Close the rear opening of a bench thermal cycler: let air in to its 600 W supply, keep fingers out. Seen from behind, in mm: x from centre, z up from the base floor, depth from the face of two M3 fixing tabs (x ±68.5, z 115.7).

- M3 screws rise through the floor at x ±68.5, 12 inside the tab face.
- Bus sockets, 16 x 14.2: x -67.5 and -39.5, z 91.7, reaching 0.5 outside that face.
- Switch sliders, 4.4 x 4.5: x -17 and -8.5, z 91.6, moving ±1.5, reaching 0.9 outside.
- Snap-ins: mains inlet, 33.5 x 27, at x 51.5, z 31.5; blank, 14 x 15, at x 86, z 112.
- Two plain openings, 8 x 6, left of the sockets: x -84, z 93.2 and 102.6.
- Supply: x -86 to 12, z 11 to 75. A circuit board's edge lies 0.6 inside the tab face.

The opening is 199 wide, 126 high. Mains plugs push with up to 50 N. It's wiped with ethanol, and any metal must be earthed. 1,500 a year.

Air, plugs and switches all share this one face, so it is mostly a pattern of holes. I punch it on a turret from 1 mm stainless 304 and fold it once; 1,500 a year would not repay a stamping die. Stainless needs no paint against ethanol, which leaves bare metal for the earth contact.

One hexagon tool makes 455 vents, 4 mm across flats: 455 x 13.9 = 6,300 mm² of open area, and too small for a finger. At 5.5 mm pitch the webs are 1.5 mm, wider than the sheet is thick, so they survive punching. The lower rows stop short of the inlet and cover the supply.

With 1 mm of sheet on the tabs, the sliders end 0.1 mm below the outer face, where a passing cord can't shift them. Their windows leave 1 mm beyond each end of the travel.

A foot reaches 20 mm forward along the floor. It takes two clinch nuts for the floor screws and an earth stud, and it stiffens the edge below the inlet, where the mains plug pushes.

The model, in CadQuery:

```python
"""Rear panel. The base floor lies at z = 17, the face of the fixing tabs at y = 8; y runs into the machine."""

from math import cos, radians, sin
import cadquery as cq

WALL = 3
BELLY = 14
FLOOR = BELLY + WALL
PANEL_Y, PANEL_HALF, PANEL_TOP, PANEL_FOOT, SHEET = 7, 98, 142.5, 27, 1
HEX_AF, HEX_PITCH, HEX_X, HEX_Z = 4, 5.5, -81, 131.5
HEX_ROWS = [[(0, 1), (4, 26)], [(0, 27)], [(15, 27)], [(15, 27)], [(15, 29)], [(15, 28)], [(0, 0), (15, 29)], [(15, 28)],
            *[[(0, 29)], [(0, 28)]] * 3, *[[(0, 17)], [(0, 16)]] * 4]  # first and last hole of each run
JACK_X = (-67.5, -39.5)
SWITCH_X = (-17, -8.5)
SWITCH_Z = 108.6
BLANK_AT, BLANK_HOLE, INLET_AT, INLET_HOLE = (86, 129), (14, 15), (51.5, 48.5), (33.5, 27)
WINDOWS = [*[((x, 109), (18, 15.5)) for x in JACK_X], *[((x, SWITCH_Z), (6.5, 9.5)) for x in SWITCH_X],
           *[((-84, z), (8, 6)) for z in (110.2, 119.6)], (BLANK_AT, BLANK_HOLE), (INLET_AT, INLET_HOLE)]
PANEL_SCREW_X = 68.5
PANEL_SCREW_Z = 132.7
PANEL_FOOT_Y = 20
PANEL_STUD_AT = (23, PANEL_FOOT_Y)
CLINCH = {3: 4.2, 4: 5.4}  # holes for clinch nuts


def hexagon(row, k):
    """The place of a vent hole in the rear panel."""
    return HEX_X + (k + row % 2 / 2) * HEX_PITCH, HEX_Z - row * HEX_PITCH * sin(radians(60))


HEXAGONS = [hexagon(row, k) for row, runs in enumerate(HEX_ROWS) for first, last in runs for k in range(first, last + 1)]

y, t = PANEL_Y, SHEET
screws = (-PANEL_SCREW_X, PANEL_SCREW_X)

# bent sheet: wall and foot
panel = (
    cq.Workplane("YZ")
    .moveTo(y, PANEL_TOP)
    .lineTo(y, FLOOR + 2 * t)
    .tangentArcPoint((2 * t, -2 * t))
    .lineTo(PANEL_FOOT, FLOOR)
    .lineTo(PANEL_FOOT, FLOOR + t)
    .lineTo(y + 2 * t, FLOOR + t)
    .tangentArcPoint((-t, t))
    .lineTo(y + t, PANEL_TOP)
    .close()
    .extrude(PANEL_HALF, both=True)
)

# holes in the foot
foot_holes = (
    cq.Workplane("XY", origin=(0, 0, FLOOR))
    .pushPoints([(x, PANEL_FOOT_Y) for x in screws])
    .circle(CLINCH[3] / 2)
    .pushPoints([PANEL_STUD_AT])
    .circle(4 / 2)
    .extrude(t)
)

# windows and screw holes in the wall
windows = cq.Workplane("XZ", origin=(0, y, 0))
for at, size in WINDOWS:
    windows = windows.moveTo(*at).rect(*size)
windows = windows.pushPoints([(x, PANEL_SCREW_Z) for x in screws]).circle(1.9).extrude(-t)

# vent holes, with a corner upwards
hex_r = HEX_AF / 2 / cos(radians(30))
corners = [(hex_r * cos(radians(a)), hex_r * sin(radians(a))) for a in range(30, 390, 60)]
vents = cq.Workplane("XZ", origin=(0, y, 0))
for x, z in HEXAGONS:
    vents = vents.polyline([(x + u, z + v) for u, v in corners]).close()
vents = vents.extrude(-t)

result = panel.cut(foot_holes).cut(windows).cut(vents)
```
